In a drone's camera gimbal this link hangs from the yaw motor and carries the roll motor, which turns a 19 g yoke and camera; the datum is on the roll axis at the yoke's back face, with x across, y aft and z up. The yaw motor's 12.2 mm rotor cup is clamped on a flat at z 16.8 by an M1.6 shaft on the axis y -11.6; the roll motor's base has a 12.46 mm spigot and a 13.3 mm collar with a flat 6.3 mm from its axis on the +x side, and its back lies at y 5.1. Leads of 0.6 and 1.2 mm from the yoke and camera rise near y -2.8, and the roll motor's own 0.6 mm lead leaves the top of its base, climbs the link's back and goes over its top; the link must meet 2.6 mm posts at (±8.9, -5.2), which reach 1.5 mm below the flat, just past 25 degrees of yaw, and must stop the yoke's back, 7.2 mm high, just past 34 degrees of roll. Motors peak at 2 mN·m, at -10 to 40 °C, and we need 100,000 a year.

The loads are tiny; what matters is that two motor axes stay square to each other and the link doesn't ring. A die casting in A380 gives a stiff, thin shape, and the motor's bore and the thread are cut afterwards.

It is an L. The upright part ends in a ring 14.9 mm across, bored 12.5 mm, with a recess for the collar and its flat, so the motor goes in at one angle. The level part is 2 to 2.3 mm thick, enough for the M1.6 thread, with a flat top that seats the cup squarely.

Its sides, about 3.9 mm from the middle, meet the yaw posts at 26 degrees. A lug 7.8 mm wide, 7.1 mm above the roll axis, meets the yoke's back at 35 degrees, so no separate stops are needed. The yoke's and camera's leads pass a 4 x 2.6 mm slot, and a groove in the back takes the roll motor's lead.

The part in CadQuery (millimetres):

```python
"""Yaw arm. Its origin is on the roll axis, at the yoke's back."""

from math import cos, radians, sin, tan
import cadquery as cq

MOTOR_SCREW = 1.6
YAW_Y = -66
YAW_Z = 35.3
PITCH_Y = -71
PITCH_Z = 18.5
ROLL_RANGE = (-34, 33)
RING_D, RING_BORE, RING_Z = 14.7, 12.5, (0.3, 5.1)  # motor housings; z from the driven link's face
COLLAR_D = 13.3
COLLAR_T = 0.5
KEY_FLAT = 6.3
OVERRUN = 1  # degrees past each axis's range at which it meets its stop
ROLL_STOP_HALF = 3.9
YOKE_Y, YOKE_HALF = (14.6, 16.6), 3.6  # inner and outer face of its back, from the pitch axis
YAW_ARM_HALF, YAW_ARM_T = 3.6, 2
RISER_Y, RISER_SLOT = PITCH_Y + YOKE_Y[0] - 0.8, (4, 2.6)  # the leads rise from the roll axis, ahead of the yoke's back, through a slot in the yaw arm


def prism(u0, u1, v0, v1, z0, z1, draft, r=0, plane="XZ"):
    """A rectangle drawn from z0 to z1 on a plane, narrowing by its draft, with corners of radius r."""
    by = (z1 - z0) * tan(radians(draft))
    start = cq.Sketch().rect(u1 - u0, v1 - v0)
    end = cq.Sketch().rect(u1 - u0 - 2 * by, v1 - v0 - 2 * by)
    if r:
        start, end = start.vertices().fillet(r), end.vertices().fillet(r)
    return (
        cq.Workplane(plane)
        .workplane(offset=z0)
        .center((u0 + u1) / 2, (v0 + v1) / 2)
        .placeSketch(start, end.moved(cq.Location(cq.Vector(0, 0, z1 - z0))))
        .loft(ruled=True)
    )


def collar(gap=0.0, above=0.0):
    """A motor base's collar with its flat, or the room for it."""
    low, top = RING_Z[1] - COLLAR_T, RING_Z[1] + above
    flat = KEY_FLAT + gap / 2
    base = cq.Workplane("ZX", origin=(0, low, 0))
    return (
        base.circle(COLLAR_D / 2 + gap)
        .extrude(top - low)
        .intersect(cq.Workplane("ZX", origin=(0, low, 0)).center(0, (flat - 9) / 2).rect(18, flat + 9).extrude(top - low))
    )


def riser_slot():
    top, y, (wide, long) = YAW_Z - PITCH_Z, RISER_Y - PITCH_Y - YOKE_Y[1], RISER_SLOT
    return prism(-wide / 2, wide / 2, y - long / 2, y + long / 2, top - YAW_ARM_T - 0.5, top + 0.1, -2, 0.8, "XY")


top, nose = YAW_Z - PITCH_Z, YAW_Y - PITCH_Y - YOKE_Y[1]
near, far = RING_Z

ring_r = (RING_D + 0.2) / 2
housing = cq.Workplane(
    obj=cq.Solid.makeCone(
        ring_r,
        ring_r - (far - near) * tan(radians(1.5)),
        far - near,
        cq.Vector(0, far, 0),
        cq.Vector(0, -1, 0),
    )
)

lean = radians(OVERRUN - ROLL_RANGE[0])
lug = (YOKE_HALF + ROLL_STOP_HALF * sin(lean)) / cos(lean)

arm = (
    housing
    .union(prism(-YAW_ARM_HALF - 0.6, YAW_ARM_HALF + 0.6, 5, top + 1, -far, -near, 1.5))
    .union(prism(-YAW_ARM_HALF - 0.4, YAW_ARM_HALF + 0.4, top - YAW_ARM_T - 0.3, top + 1, -near, -nose + 4.5, 1.2))
    .union(prism(-ROLL_STOP_HALF, ROLL_STOP_HALF, lug, lug + 1.6, -near, 1.7, 2))  # roll stop: the yoke's back meets its corners
)

# flat top and bevelled nose
corner = (
    cq.Workplane("XY", origin=(0, 0, top - 4))
    .polyline([(1.5, nose - 4.6), (5, nose - 4.6), (5, nose - 1)])
    .close()
    .extrude(5)
)
arm = (
    arm
    .cut(cq.Workplane("XY", origin=(0, -6, top)).rect(12, 28).extrude(2))
    .cut(corner)
    .cut(corner.mirror("YZ"))
)

# motor seat, riser slot and screw hole
arm = (
    arm
    .cut(collar(0.06, 0.1))
    .cut(riser_slot())
    .cut(cq.Workplane("ZX", origin=(0, -1, 0)).circle(RING_BORE / 2).extrude(8))
    .cut(cq.Workplane("XY", origin=(0, nose, top - 4)).circle(MOTOR_SCREW / 2).extrude(5))
)

# cable way
arm = (
    arm
    .cut(prism(-2.6, 2.6, 7.8, top - 1.4, -far - 0.1, -near - 1.3, 3, 0.8))
    .cut(cq.Workplane("XZ", origin=(0, far + 0.1, 0)).center(0, 7.25).rect(1.8, 3.5).extrude(1.9))
)

result = arm
```
